Two of these swing outward as an air motor speeds up, and together they push a valve that throttles the air. Origin at the pivot pin; x points away from the rotor's axis, y along it toward the valve's closing direction.

- Pin: 2.5 mm, 11.5 mm from the rotor's axis, across a 4.2 mm slot whose floor is at y = −3.5.
- Valve skirt: a flat ring 4.5 to 7.5 mm from the rotor's axis. Its end is at y = −0.75 at rest and 0.75 when shut.
- Force from the pair: 56 N to start, at about 13,800 rpm of the rotor; 75 N at full stroke by 16,000 rpm.
- The chamber wall is 18 mm from the rotor's axis.
- Oiled air. 600 a year.

Outward force has to become a push along the axis, so each weight is a bell crank: a heavy arm along y and a short finger reaching inward. C45 gives mass in little room. The profile is milled from flat bar, 4 mm thick, with 0.1 mm free on each side in the slot.

The arm is 4 wide and reaches y = 11. At 13,800 rpm its outward pull has a moment of about 0.166 N m about the pin. The finger acts at 5.7 mm, so each weight gives 29 N and the pair 58 N, close to the 56 N wanted.

The finger's tip has a 1 mm radius and touches the skirt level with the pin at half stroke. It then moves almost straight along the axis and hardly rubs. Full stroke takes about 15 degrees, and the arm's corner swings out to 16.2 mm, clear of the wall. The 2.55 hole turns freely on the pin.

The model, in CadQuery:

```python
"""Governor weight."""

import cadquery as cq

GOV_TOP = 17.5
GOV_PIVOT_Z = 15.5
GOV_PIN_D = 2.5
WEIGHT_T, WEIGHT_W, WEIGHT_L, FINGER_L, FINGER_R = 4, 4, 11, 5.7, 1
GOV_LIFT = 1.5
GOV_SKIRT = GOV_TOP - GOV_PIVOT_Z + GOV_LIFT / 2

FINGER_RISE = GOV_TOP - GOV_SKIRT - GOV_PIVOT_Z - FINGER_R


def weight_crank():
    """A bell crank about its pin: the heavy arm along y, the finger toward -x."""
    crank = (
        cq.Workplane("XY")
        .polyline([
            (WEIGHT_W / 2, FINGER_RISE - FINGER_R),
            (WEIGHT_W / 2, WEIGHT_L),
            (-WEIGHT_W / 2, WEIGHT_L),
            (-WEIGHT_W / 2, FINGER_RISE + 0.8),
            (-FINGER_L, FINGER_RISE + 0.8),
            (-FINGER_L, FINGER_RISE - FINGER_R),
        ])
        .close()
        .extrude(WEIGHT_T / 2, both=True)
    )
    crank = crank.edges("|Z and >X and <Y").fillet(2.5)
    crank = crank.edges("|Z and >Y").fillet(0.5)
    crank = (
        crank.edges("|Z")
        .edges(cq.selectors.NearestToPointSelector((-WEIGHT_W / 2, FINGER_RISE + 0.8, 0)))
        .fillet(0.8)
    )
    fingertip = (
        cq.Workplane("XY")
        .center(-FINGER_L, FINGER_RISE)
        .circle(FINGER_R)
        .extrude(WEIGHT_T / 2, both=True)
    )
    return crank.union(fingertip)


weight = (
    weight_crank()
    .faces(">Z")
    .workplane(origin=(0, 0, 0))
    .hole(GOV_PIN_D + 0.05)
)

result = weight
```
